This is the fixed frame of a small optical encoder on a motor shaft. Datum: its front face and the shaft axis, z rearward, in mm.

- Two bearings, 24 outside and 5 wide, 0.5 apart, from z 2.5 to 13, bonded in; their inner rings are 17.9 across
- Glass disc: 36 across, z 17.8 to 18.8; tracks at radius 15.5
- Mask: 7 × 5 × 0.5, 0.3 in front of the disc at −90°; further forward a 3 mm LED with a 3.8 collar at z 11 to 12, wires leaving sideways
- Circuit board: 48 across, front at z 21, three M2 screws at radius 21.25, at 80°, 210° and 330°
- Spring plate on the front face: two M3 on a 31 circle at 135° and 315°; its ring, from 46 to 50 across, must flex freely
- Screw heads beside the body start at radius 25.2
- 20,000 a year

Disc, mask and bearings must agree within hundredths, so the body is turned from 6061-T6 with bearing seat and mask face cut in one chucking.

The seat is 24.02 mm, which leaves a film of adhesive round the bearings. A shoulder at z 2.5, open to 22 mm, stops the front outer ring and clears the inner one. The mask sits on a face at z 17, so its top is at 17.5, 0.3 mm from the disc. Beyond that face a room of 38 mm gives the disc 1 mm all round.

The outside is 48 mm, to carry the board and pass the screw heads. In front only a 38 mm nose, 2 mm high, touches the spring plate; without it the body would lie on the plate's ring.

The LED enters from the front through a 4.2 mm well, and its wires leave by a 3.5 mm side hole. The M2 threads sit at the board's uneven angles, so it fits one way only.

CAD program (CadQuery, mm):

```python
"""Encoder body."""

import math
import cadquery as cq

LEAD_IN = 0.5
TAP_DRILL = {2: 1.6, 3: 2.5, 4: 3.3, 6: 5.0}
PITCH = {2: 0.4, 3: 0.5, 4: 0.7, 6: 1.0}
DRILL_POINT = 140
POST_ANGLE = 45
M3_THREAD_L = 6


def polar(radius, angle):
    return radius * math.cos(math.radians(angle)), radius * math.sin(math.radians(angle))


def slope(length, angle):
    return length * math.tan(math.radians(angle))


ENCODER_BEARING = (15, 24, 5, 17.9, 0.3)
MOUNT_SCREW_PCD = 31
ENCODER_D, ENCODER_L, ENCODER_NOSE = 48, 21, (38, 2)
ENCODER_SHOULDER, ENCODER_ROOM = (22, 2.5), (38, 17)  # diameter and height
BOND_PLAY = 0.02
TRACK_R = 15.5
LAMP_AT = (0, -TRACK_R)
LAMP_Z, LAMP_HOLE, LAMP_WELL, LAMP_EXIT = 11, 3.05, 4.2, (4.5, 3.5)  # exit: height and diameter of the leads' hole
BOARD_SCREWS = [polar(21.25, angle) for angle in (80, 210, 330)]  # uneven, so that the board fits one way
BOARD_THREAD_L = 5
MOUNT_SCREWS = [polar(MOUNT_SCREW_PCD / 2, POST_ANGLE + 90 + 180 * k) for k in range(2)]


def turned(points):
    """A closed outline of (radius, z) points, revolved about z."""
    return cq.Workplane("XZ").polyline(points).close().revolve(360, (0, 0, 0), (0, 1, 0))


def drilled_depth(size, thread_l):
    return thread_l + 2 * PITCH[size]


def tapped_hole(size, thread_l):
    """What a blind tapped hole takes away, from z = 0 downward."""
    r, deep = TAP_DRILL[size] / 2, drilled_depth(size, thread_l)
    return turned([(0, 0), (size / 2, 0), (size / 2, -thread_l), (r, -thread_l), (r, -deep), (0, -deep - slope(r, 90 - DRILL_POINT / 2))])


ENCODER_SEAT_R = (ENCODER_BEARING[1] + BOND_PLAY) / 2
ENCODER_OUTSIDE = [(ENCODER_NOSE[0] / 2, 0), (ENCODER_NOSE[0] / 2, ENCODER_NOSE[1]), (ENCODER_D / 2 - LEAD_IN, ENCODER_NOSE[1]), (ENCODER_D / 2, ENCODER_NOSE[1] + LEAD_IN),
                   (ENCODER_D / 2, ENCODER_L - 0.2), (ENCODER_D / 2 - 0.2, ENCODER_L)]
ENCODER_INSIDE = [(ENCODER_ROOM[0] / 2, ENCODER_L), (ENCODER_ROOM[0] / 2, ENCODER_ROOM[1]), (ENCODER_SEAT_R + 0.3, ENCODER_ROOM[1]), (ENCODER_SEAT_R, ENCODER_ROOM[1] - 0.5),
                  (ENCODER_SEAT_R, ENCODER_SHOULDER[1]), (ENCODER_SHOULDER[0] / 2, ENCODER_SHOULDER[1]), (ENCODER_SHOULDER[0] / 2, 0)]

body = (
    turned(ENCODER_OUTSIDE + ENCODER_INSIDE)
    .cut(cq.Workplane("XY").moveTo(*LAMP_AT).circle(LAMP_HOLE / 2).extrude(ENCODER_ROOM[1]))
    .cut(cq.Workplane("XY").moveTo(*LAMP_AT).circle(LAMP_WELL / 2).extrude(LAMP_Z + 1))
    .cut(cq.Workplane("XZ").workplane(offset=TRACK_R).moveTo(0, LAMP_EXIT[0]).circle(LAMP_EXIT[1] / 2).extrude(ENCODER_D / 2))
)
for x, y in BOARD_SCREWS:
    body = body.cut(tapped_hole(2, BOARD_THREAD_L).translate((x, y, ENCODER_L)))
for x, y in MOUNT_SCREWS:
    body = body.cut(tapped_hole(3, M3_THREAD_L).rotate((0, 0, 0), (1, 0, 0), 180).translate((x, y, 0)))

result = body
```
